The rotor core of a ten-pole motor carries the magnets' flux and passes their torque to the shaft. It is 35 mm long. Twelve stator teeth pass it at 3,000 rpm, so its flux ripples at 600 Hz. Design the piece it is stacked from: 70 a motor, 1.4 million a year.

- Shaft: 16.02 mm, with a keyway 3 mm wide whose floor is 7.05 mm from the axis.
- Magnets: two rows of ten, each 17.5 mm long, inner radius 13.48 mm, 1.1 mm apart. They need locating round the core while they are bonded.
- The second row must stand 3° round from the first, to cancel cogging.
- A flat ring lies on each end of the core, with ten 2 mm holes on a radius of 11.2 mm, one in line with the keyway.
- Peak torque: 3.81 N m.

Flux that ripples at 600 Hz would drive eddy currents in a solid core, so it is built of 0.5 mm electrical steel. At 1.4 million a year the die should also do the stacking. Five half-sheared dimples, 1.5 mm across and 0.2 mm high, lock each sheet into the next and make packs of 35.

One outline serves both rows. The poles are turned 1.5° from the driving tab. Turn the second pack over and its poles lie 1.5° the other way, which makes the 3°. The dimples' studs then point outward in both packs, and the packs meet flat.

With studs on every sheet, the die would lock each pack to the next and never part them. So the sheet at each pack's stud end, two of a motor's 70, has its five dimples punched right through, as 1.48 mm holes. They grip the next sheet's studs as the pits do, and leave that end of the pack flat too. Each lies at a 2 mm hole of the end ring, which leaves room for its burr. The model builds this sheet as `end_sheet`, and the other 68 as `result`.

Ten ribs, 0.8 mm wide and 0.5 mm high, locate the magnets with 0.15 mm free on each side. The bore is 16 mm, a light press on the shaft. The tab, 2.94 mm wide, reaches in to 7.2 mm and clears the keyway's floor by 0.15 mm. Even without the press fit, peak torque loads its flank, 0.41 mm high between the rounded tip and the bore, by only about 34 MPa, which the steel bears easily.

The model, in FreeCAD:

```python
"""Rotor lamination."""

from math import cos, radians, sin

import FreeCAD as App
import Part
from FreeCAD import Vector

sheet_t = 0.5
lock_d = 1.5
lock_h = 0.2
lock_grip = 0.01
poles = 10
row_offset = 3
core_r, core_bore_r, core_rib_w, core_rib_h = 13.45, 8, 0.8, 0.5
tab_w, tab_x = 3, 7.2
balance_pcr = 11.2
balance_holes = 10


def polar(r, angle):
    return r * cos(radians(angle)), r * sin(radians(angle))


def circle_of(r, count, first=0):
    return [polar(r, first + 360 * k / count) for k in range(count)]


def at_z(points, z):
    return [Vector(x, y, z) for x, y in points]


def rounded_plate(x, length, width, radius):
    plate = Part.makeBox(length, width, sheet_t, Vector(x, -width / 2, 0))
    upright = [e for e in plate.Edges if e.BoundBox.ZLength > sheet_t / 2]
    return plate.makeFillet(radius, upright)


def rotor_section():
    """The poles are half the rows' offset off the tab, so a stack that is turned over gives the second row."""
    rib = rounded_plate(core_r - core_rib_h, 2 * core_rib_h, core_rib_w, 0.25)
    first = 180 / poles + row_offset / 2
    ribs = [rib.rotated(Vector(0, 0, 0), Vector(0, 0, 1), first + 360 * k / poles) for k in range(poles)]
    section = Part.makeCylinder(core_r, sheet_t).multiFuse(ribs)
    section = section.cut(Part.makeCylinder(core_bore_r, sheet_t))
    tab = rounded_plate(tab_x, 2, tab_w - 0.06, 0.25)
    return section.fuse(tab).removeSplitter()


core_locks = circle_of(balance_pcr, balance_holes // 2)  # in line with every other hole of the balance rings; the studs of both packs point outward
locks = core_locks

part = rotor_section()
part = part.cut([Part.makeCylinder(lock_d / 2 - lock_grip, lock_h, p) for p in at_z(locks, 0)])
part = part.multiFuse([Part.makeCylinder(lock_d / 2, lock_h, p) for p in at_z(locks, sheet_t)])

result = part.removeSplitter()
Part.show(result)
```
